Front half of a toy robot's chest. With the back half it traps neck and shoulders, whose O-rings must hold poses; it also carries speaker and main board. 200,000 a year.

Datum: torso centre line at the floor; x left, y back, z up, mm. The halves meet at y 0.
- Back half: 2.6 screws from behind at (±22, 139.5) and (±18.5, 76), bearing at y −7. Along each flank below the shoulder, a lip 0.8 thick reaches 1.4 into this half, in the inner half of the wall.
- Shoulder hubs: 16 thick, axes through (±37.3, 0, 134.5), rising 4° outward. O-ring 14 × 1.5 lies 5.7 inboard, a 19.2 flange 7 inboard. The flange is 3 thick, and its stop lug sweeps this half 12.4 from the axis; the stops are in the back half.
- Neck: 31.6 thick; O-ring 27 × 1.5 in a 2.1 groove at z 148.5. Below it, at z 145.1 to 147.3, a stop lug sweeps this half 19.4 from the axis; its stops too are in the back half.
- Speaker: 28 wide, front y −17, z 92; strap screws (±19.8, −12, 92).
- Board: front face y −6.5; 2 mm screws (±19.8, 131.2), (±19.8, 103), (0, 72.5).
- Base: foot z 65.5, oval 50 × 41; 2.6 screws from below at (±9, −16).

A child's push puts 1.2 N m on a shoulder.

ABS, injection moulded: one shot gives the chest and every seat behind it, and no screw shows in front. With holes only 9 mm deep, the board's bosses would end in 4 to 7 mm of solid plastic, 4.5 mm thick on a wall under 3 mm, and leave sink marks on the chest. Their holes therefore run on to 0.3 mm from the wall's inner face, as the strap's do. The core pins for them are slender, up to 16 mm long and 1.3 mm thick at the tip, so they are separate, of hardened high-speed steel, and easily changed.

The bearings' ribs are about as thick at the root as the wall, and a gloss would show their sink marks. The chest therefore has a fine spark-eroded texture, Ra 1.6 µm, to hide them. It needs about 1° of draft. At the seam the skin has 1.5° on the flanks, but as little as 0.4° on top of the shoulders, so there the texture fades out over the last 3 mm; faces that don't show stay smooth. The designers of the other white shells are asked for the same texture, so that they match.

Thin ribs across the shell form half of each bearing. The shoulder seat is 16.4 mm wide and the ring 17, so it is squeezed 0.3 mm a side. At the neck 29.6 against 30 mm gives 0.2. The neck's rib is 1.6 mm thick at the seam and 1.9 mm in front, and runs in the collar's groove, so it also keeps the head from lifting off.

The seats are split at the seam, where a ring would be pinched as the halves close. They therefore flare by 0.6 mm there.

The speaker drops into a ring-shaped seat behind two slots, 8.4 and 15.3 mm long and 1.4 mm high. The bore in front of the speaker's shelf is 26.2 mm wide at the shelf and narrows toward the chest, by up to 0.1 mm a side; if it widened that way, it would catch on the mould's core. Bosses for board and strap all face the open back, so everything is laid in and screwed from one side. Pads at the waist take the two screws from the base.

The model, in CadQuery:

```python
"""Torso front."""

import math
import cadquery as cq

DRAFT = 1.0
RIB_DRAFT, BOSS_DRAFT = 0.6, 0.75
LEAD_IN = 0.3
PLAY = 0.2  # a side, where mouldings turn in each other
SEAM = 0.1
LIP, LIP_HEIGHT = 0.8, 1.4  # half-wall lip along the seams
BIG, SMALL = 2.6, 2.0  # thread-forming screws
PILOT = {BIG: 2.05, SMALL: 1.6}
BOSS = {BIG: 5.4, SMALL: 4.2}
HEAD_Z = 189.4
NECK_R = 15.8
NECK_RIB_Z = 148.5
NECK_RIB = 1.8
NECK_RIB_R = 14.8
RING_FLARE = 0.6  # the split seats of neck and shoulders widen so much at the seam, and close on their O-rings without pinching them
NECK_LUG_R = 19.4
TORSO_N = 2.8  # fullness of its sections
WAIST_Z, TORSO_TOP = 65.5, 155.3
SKIN = [(WAIST_Z, 25.0, 20.6), (70, 26.3, 21.3), (77, 28.2, 22.2), (86, 30.8, 23.2), (96, 33.1, 24.0), (107, 36.2, 25.6), (119, 37.4, 26.1), (130, 37.8, 25.9),
        (140, 37.4, 25.1), (145, 36.4, 24.2), (147.5, 34.0, 23.5), (149.3, 30.4, 22.7), (151.9, 28.0, 21.1), (153.9, 24.9, 19.6), (TORSO_TOP, 19.8, 17.8)]
ROOM = [(WAIST_Z - 1.5, 22.5, 18.4), (70, 24.2, 19.3), (77, 26.2, 20.2), (86, 28.8, 21.2), (96, 31.3, 22.2), (107, 34.5, 24.1), (119, 35.6, 24.6), (130, 35.6, 24.3),
        (140, 34.8, 23.4), (144, 34.2, 22.6), (146, 32.6, 22.0), (147.7, 28.9, 21.3), (150.5, 26.4, 19.7), (152.1, 23.8, 18.6), (TORSO_TOP - 1.9, 19.4, 17.4)]
ARMOUR = [(82.0, 31.4, 24.5), (86, 32.5, 25.0), (95, 34.6, 25.7), (107, 37.0, 26.4), (119, 38.2, 26.8), (130, 38.6, 26.6), (140, 38.2, 25.8), (145.5, 37.2, 24.9),
          (148.2, 34.7, 24.0), (149.9, 31.0, 23.2), (152.4, 28.6, 21.7)]
YOKE = [(0, 146.1, 0), (6.7, 146.1, 2), (8.5, 141.2, 0.6), (20, 141.6, 40), (31.0, 144.2, 1), (30.2, 160, 0), (0, 160, 0)]  # the armour's upper edge
BELLY = [(0, 78, 0), (26.2, 78, 0), (18.2, 93.3, 1.5), (9, 94.4, 60), (0, 94.4, 0)]  # and its lower edge
SLOTS = [(90.4, 8.4), (85.7, 15.3)]  # height and length
SLOT_HEIGHT = 1.4
TORSO_SCREWS, TORSO_JOINT_Y = [(22.0, 139.5), (18.5, 76.0)], -7.0
WAIST_SCREW, WAIST_PAD = (9.0, 16.0), 10.0
SHOULDER_X = 37.3
SHOULDER_Z = 134.5
SPLAY = 4.0  # the shoulder's axis rises outward
HUB_R = 8.0
HUB_END = -7.0
RETAINER_LUG_R = 12.4
MAIN_BOARD_Y = -6.5
MAIN_BOARD_Z = 109.0
MAIN_SCREWS = [(19.8, 22.2), (19.8, -6.0)]
TONGUE_SCREW = (0.0, -36.5)
SPEAKER_Z = 92.0
SPEAKER_Y = -17.0
SPEAKER_D = 28.0
SPEAKER_RIM = 2.2
SPEAKER_DEPTH = 5.0
SPEAKER_SCREW_X = 19.8


def tan(degrees):
    return math.tan(math.radians(degrees))


def polar(r, degrees):
    return r * math.cos(math.radians(degrees)), r * math.sin(math.radians(degrees))


def level(z):
    return cq.Plane.named("XY", (0, 0, z))


def across(y):
    """The plane of x and z at y; its normal points to the front."""
    return cq.Plane.named("XZ", (0, y, 0))


def beside(x):
    """The plane of y and z at x."""
    return cq.Plane.named("YZ", (x, 0, 0))


def both(half):
    """A symmetric outline from its right half, which starts and ends on the centre line."""
    return half[1:-1] + [(-u, v, r) for u, v, r in half[-2:0:-1]]


def pairs(spots):
    return [(way * u, v) for u, v in spots for way in (1, -1)]


def rect(u0, u1, v0, v1, r=0.0):
    return [(u0, v0, r), (u1, v0, r), (u1, v1, r), (u0, v1, r)]


def outline(corners, grow=0.0):
    """Lines and arcs round the corners, moved outward by grow."""
    points, bends = [cq.Vector(u, v, 0) for u, v, _ in corners], []
    hand = math.copysign(1, sum(a.cross(b).z for a, b in zip(points, points[1:] + points[:1])))
    for k, p in enumerate(points):
        a, b = (p - points[k - 1]).normalized(), (points[(k + 1) % len(points)] - p).normalized()
        turn = math.atan2(a.cross(b).z, a.dot(b))
        q = p + cq.Vector(a.y + b.y, -a.x - b.x, 0) * (hand * grow / (1 + a.dot(b)))
        r = corners[k][2] and max(corners[k][2] + grow * math.copysign(1, turn * hand), 0.25)
        run = r * math.tan(abs(turn) / 2)
        bends.append((q - a * run, q + (b - a).normalized() * (r / math.cos(turn / 2) - r), q + b * run) if r else (q,))
    edges = []
    for bend, following in zip(bends, bends[1:] + bends[:1]):
        if len(bend) == 3:
            edges.append(cq.Edge.makeThreePointArc(*bend))
        if (following[0] - bend[-1]).Length > 1e-6:
            edges.append(cq.Edge.makeLine(bend[-1], following[0]))
    return edges


def prism(plane, corners, length, draft=0.0):
    """The outline drawn along the plane's normal; it spreads by the draft."""
    near = cq.Wire.assembleEdges(outline(corners))
    if draft:
        far = cq.Wire.assembleEdges(outline(corners, abs(length) * tan(draft)))
        solid = cq.Solid.makeLoft([near, far.moved(cq.Location((0, 0, length)))], True)
    else:
        solid = cq.Solid.extrudeLinear(near, [], cq.Vector(0, 0, length))
    return solid.moved(cq.Location(plane))


def turned(at, way, points):
    """A round feature from (radius, distance) points, about the line from at along way."""
    solid = cq.Workplane("XZ").polyline(points).close().revolve(360, (0, 0, 0), (0, 1, 0)).val()
    return solid.moved(cq.Location(cq.Plane(at, None, way)))


def rod(at, way, length, d, draft=0.0):
    return turned(at, way, [(0, 0), (d / 2, 0), (d / 2 + length * tan(draft), length), (0, length)])


def pilot(at, way, depth, screw):
    """The hole that a screw forms its thread in; it is drafted, and has its size one and a half diameters down."""
    r = lambda deep: PILOT[screw] / 2 + (1.5 * screw - deep) * tan(RIB_DRAFT)
    return turned(at, way, [(0, -0.05), (r(0) + LEAD_IN + 0.05, -0.05), (r(LEAD_IN), LEAD_IN), (r(depth), depth), (0, depth)])


def boss(at, way, length, screw):
    """A screw boss, from its free end toward its root."""
    return rod(at, way, length, BOSS[screw], BOSS_DRAFT)


def trimmed(features, outside):
    """Ribs and bosses, ended inside the wall that they grow from."""
    return [solid for feature in features for solid in feature.cut(outside).clean().Solids()]


def arch(half, rise, power, lean):
    """Half a superellipse from (half, 0) over (0, rise) to (-half, 0), closed by its chord; it leans in from the chord by the draft."""
    fine, lean, count = [], min(tan(lean) * abs(rise), 0.5 * half), 16
    for k in range(401):
        c, s = math.cos(k * math.pi / 400), math.sin(k * math.pi / 400) * (0 < k < 400)
        size = (abs(c) ** power + s ** power) ** (-1 / power)
        fine.append(cq.Vector((half - lean * s * size) * c * size, rise * s * size, 0))
    run = [0.0]
    for a, b in zip(fine, fine[1:]):
        run.append(run[-1] + (b - a).Length)
    points, i = [fine[0]], 0
    for k in range(1, count):
        s = run[-1] * k / count
        while run[i + 1] <= s:
            i += 1
        points.append(fine[i] + (fine[i + 1] - fine[i]) * ((s - run[i]) / (run[i + 1] - run[i])))
    points.append(fine[-1])
    ways = [cq.Vector(-lean, way * rise, 0).normalized() * (run[-1] / count) for way in (1, -1)]
    curve = cq.Edge.makeSpline(points, tangents=ways, parameters=[float(k) for k in range(count + 1)], scale=False)
    return cq.Wire.assembleEdges([curve, cq.Edge.makeLine(points[-1], points[0])])


def even(rows, count):
    """Rows at even steps, on curves that pass through the given ones and never overshoot them."""
    steps = [math.hypot(b[0] - a[0], max(abs(v - u) for u, v in zip(a[1:], b[1:]))) for a, b in zip(rows, rows[1:])]
    rates = [[(v - u) / h for u, v in zip(a, b)] for a, b, h in zip(rows, rows[1:], steps)]
    slopes = [rates[0], *([2 * p * q / (p + q) if p * q > 0 else 0 for p, q in zip(a, b)] for a, b in zip(rates, rates[1:])), rates[-1]]
    out = []
    for i in range(count):
        s, k = i * sum(steps) / (count - 1), 0
        while k < len(steps) - 1 and s > steps[k]:
            s, k = s - steps[k], k + 1
        t, h = s / steps[k], steps[k]
        out.append(tuple((1 + 2 * t) * (1 - t) ** 2 * a + t * (1 - t) ** 2 * h * p + t * t * (3 - 2 * t) * b + t * t * (t - 1) * h * q
                         for a, b, p, q in zip(rows[k], rows[k + 1], slopes[k], slopes[k + 1])))
    return out


def bevelled(outer, inner, front, back):
    """A cutter through a curved front wall. outer and inner: the bevel's edges in x and z, each with the y of the surface that it lies on."""
    steps = [(1 - math.cos(k * math.pi / 6)) / 2 for k in range(7)]

    def laid(edges, y_of):
        spots = [[e.positionAt(t) for t in steps] for e in edges]
        return cq.Wire.assembleEdges([cq.Edge.makeSpline([cq.Vector(p.x, y_of(p.x, p.y), p.y) for p in row], parameters=steps) for row in spots])

    return cq.Solid.makeLoft([laid(outer[0], lambda x, z: front), laid(*outer), laid(*inner), laid(inner[0], lambda x, z: back)], True)


def torso_loft(rows, count):
    return cq.Solid.makeLoft([arch(a, -b, TORSO_N, 1.5).moved(cq.Location((0, 0, z))) for z, a, b in even(rows, count)])


def torso_body(share):
    """share: 0 the skin of belly and yoke, 1 the room inside."""
    rows = [[u + (v - u) * share for u, v in zip(skin, room)] for skin, room in zip(SKIN, ROOM)]
    return torso_loft(rows, 36).cut(prism(across(1), rect(-30, 30, rows[-1][0], HEAD_Z), 30, DRAFT)).clean()


def shoulder_frame(way):
    """way: 1 the robot's left, -1 its right; on the torso's centre line."""
    return (cq.Location((0, 0, 0), (0, 0, 1), 90 - 90 * way) * cq.Location((SHOULDER_X, 0, SHOULDER_Z))
            * cq.Location((0, 0, 0), (0, 1, 0), -SPLAY) * cq.Location(beside(0)))


def armour():
    """The raised plate over the chest, between the yoke and the belly."""
    def belly_y(depth):
        _, a, b = SKIN[3]
        return lambda x, z: -(b - depth) * (1 - (abs(x) / (a - depth + 0.25 * (z - SKIN[3][0]) + 1)) ** TORSO_N) ** (1 / TORSO_N)

    plate = torso_loft(ARMOUR, 28)
    plate = plate.cut(prism(across(1), both(YOKE), 32, DRAFT)).clean()
    plate = plate.cut(bevelled((outline(both(BELLY), 2.2), belly_y(-2.8)), (outline(both(BELLY), -0.9), belly_y(1.0)), -35, -6)).clean()
    return plate.cut(prism(across(1), rect(-40, 40, 70, ARMOUR[0][0] + 0.2), 32, 2 * DRAFT)).clean()


def torso_skin():
    skin = torso_body(0).fuse(armour()).clean()
    for way in (1, -1):  # flats for the shoulder caps
        skin = skin.cut(prism(beside(way), rect(-30, 30, 0, 10), -way * 30, RIB_DRAFT).moved(shoulder_frame(way))).clean()
    return skin


TO_FRONT = (0, -1, 0)
UP = (0, 0, 1)
HUB_RIB = (HUB_END + PLAY, HUB_END + PLAY + 2.4)
BOARD_SCREWS = [*pairs(MAIN_SCREWS), TONGUE_SCREW]


def outside_torso():
    return prism(across(0), rect(-60, 60, 40, 180), 60).cut(torso_body(0.55)).clean()


def torso_openings():
    """For the shoulder hubs and the neck."""
    hubs = [rod((0, 0, HUB_END), UP, 12, 2 * (HUB_R + PLAY)).moved(shoulder_frame(way)) for way in (1, -1)]
    return hubs + [rod((0, 0, NECK_RIB_Z + 2), UP, 10, 2 * (NECK_R + PLAY)), rod((0, 0, NECK_RIB_Z - 2), UP, 4, 2 * NECK_RIB_R)]


def ring_lead_ins():
    """They run from the seam into the seats of the three O-rings, nearly on a tangent."""
    def flare(r):
        u, v = polar(r - SEAM / 2, math.degrees(math.acos(r / (r + RING_FLARE))))
        return both([(0, -v, 0), (u, -v, 0), (r + RING_FLARE, 0, 0), (u, v, 0), (0, v, 0)])

    shoulder = prism(level(HUB_END), [(v, u, r) for u, v, r in flare(HUB_R + PLAY)], HUB_RIB[1] - HUB_END + 0.6)
    return [shoulder.moved(shoulder_frame(way)) for way in (1, -1)] + [prism(level(NECK_RIB_Z - NECK_RIB), flare(NECK_RIB_R), 2 * NECK_RIB)]


def torso_lip(inner, outer, height):
    """Along each flank, between two distances outward from the room."""
    rows = [(z, a) for z, a, _ in even(ROOM, 36) if WAIST_Z + 4 < z < SHOULDER_Z - HUB_R - 3]
    rows = [(rows[0][0] - PLAY, rows[0][1]), *rows[1:-1], (rows[-1][0] + PLAY, rows[-1][1])]
    lips = []
    for way in (1, -1):
        near, far = [[(way * (a + out), z) for z, a in rows] for out in (inner, outer)]
        lips.append(cq.Workplane("XZ").spline(near).lineTo(*far[-1]).spline(far[::-1]).close().extrude(height).val())
    return lips


def waist_holes():
    return [pilot((x, -y, WAIST_Z), UP, WAIST_PAD - 1.2, BIG) for x, y in pairs([WAIST_SCREW])]


def torso_seats():
    """Ribs that bear the neck and the shoulders, and pads for the waist's screws."""
    half = NECK_RIB / 2 - 0.1
    seats = [prism(across(-SEAM), rect(-NECK_LUG_R - 1, NECK_LUG_R + 1, NECK_RIB_Z - half, NECK_RIB_Z + half), 28, RIB_DRAFT)]
    for way in (1, -1):
        rib = prism(beside(-way * SEAM), rect(-RETAINER_LUG_R - 1.2, HUB_R + 7, HUB_RIB[0] + 0.1, HUB_RIB[1]), -way * 26, RIB_DRAFT)
        seats.append(rib.moved(shoulder_frame(way)))
    for x, y in pairs([WAIST_SCREW]):
        r = BOSS[BIG] / 2
        pad = prism(level(WAIST_Z), [(x - r, r - y, r - 0.2), (x + r, r - y, r - 0.2), (x + r + 0.3, -30, 0), (x - r - 0.3, -30, 0)], WAIST_PAD + 1)
        seats.append(pad.intersect(prism(across(-10), rect(-30, 30, WAIST_Z - 1, WAIST_Z + WAIST_PAD), 25, DRAFT)).clean())
    return seats


def belly_slots():
    """Sound slots, each in a shallow scoop."""
    def slot(y, z, long, high):
        corners = rect(-long / 2, long / 2, z - high / 2, z + high / 2, high / 2 - 0.05)
        return cq.Wire.assembleEdges(outline(corners)).moved(cq.Location(across(y)))

    cutters = []
    for z, length in SLOTS:
        skin = -SKIN[3][2] - (z - SKIN[3][0]) * 0.09
        cutters.append(cq.Solid.makeLoft([slot(skin - 0.4, z, length + 8, SLOT_HEIGHT + 2.4), slot(skin + 0.8, z, length, SLOT_HEIGHT),
                                          slot(skin + 3.5, z, length, SLOT_HEIGHT)], True))
    return cutters


def room_y(x, z):
    _, a, b = min(even(ROOM, 100), key=lambda row: abs(row[0] - z))
    return -b * (1 - (abs(x) / a) ** TORSO_N) ** (1 / TORSO_N)


shells = [(x, TORSO_JOINT_Y, z) for x, z in pairs(TORSO_SCREWS)]
smalls = [(x, MAIN_BOARD_Y, MAIN_BOARD_Z + z) for x, z in BOARD_SCREWS] + [(x, SPEAKER_Y + SPEAKER_DEPTH, z) for x, z in pairs([(SPEAKER_SCREW_X, SPEAKER_Z)])]
r, rim = SPEAKER_D / 2 + SEAM, SPEAKER_RIM
seat = turned((0, SPEAKER_Y, SPEAKER_Z), TO_FRONT, [(r + LEAD_IN, -rim), (r + 1.3, -rim), (r + 1.45, 9), (r - 1.15, 9), (r - 1.0, 0), (r, 0), (r, LEAD_IN - rim)])

shell = torso_skin()  # spark-eroded where it shows, to hide the ribs
shell = shell.cut(torso_body(1)).clean()
shell = shell.cut(*torso_lip(-0.6, LIP + 1.5 * SEAM, LIP_HEIGHT + PLAY)).clean()  # rebate
shell = shell.cut(*belly_slots()).clean()
bosses = [boss(at, TO_FRONT, 22, BIG) for at in shells] + [boss(at, TO_FRONT, 22, SMALL) for at in smalls]
shell = shell.fuse(*trimmed(bosses + torso_seats() + [seat], outside_torso())).clean()
shell = shell.cut(*[pilot(at, TO_FRONT, at[1] - room_y(at[0], at[2]) - 0.6, BIG) for at in shells]).clean()
shell = shell.cut(*[pilot(at, TO_FRONT, at[1] - room_y(at[0], at[2]) - 0.3, SMALL) for at in smalls]).clean()  # right up to the wall, against sink marks
shell = shell.cut(*torso_openings(), *waist_holes()).clean()
shell = shell.cut(*ring_lead_ins()).clean()

result = cq.Workplane(obj=shell)
```
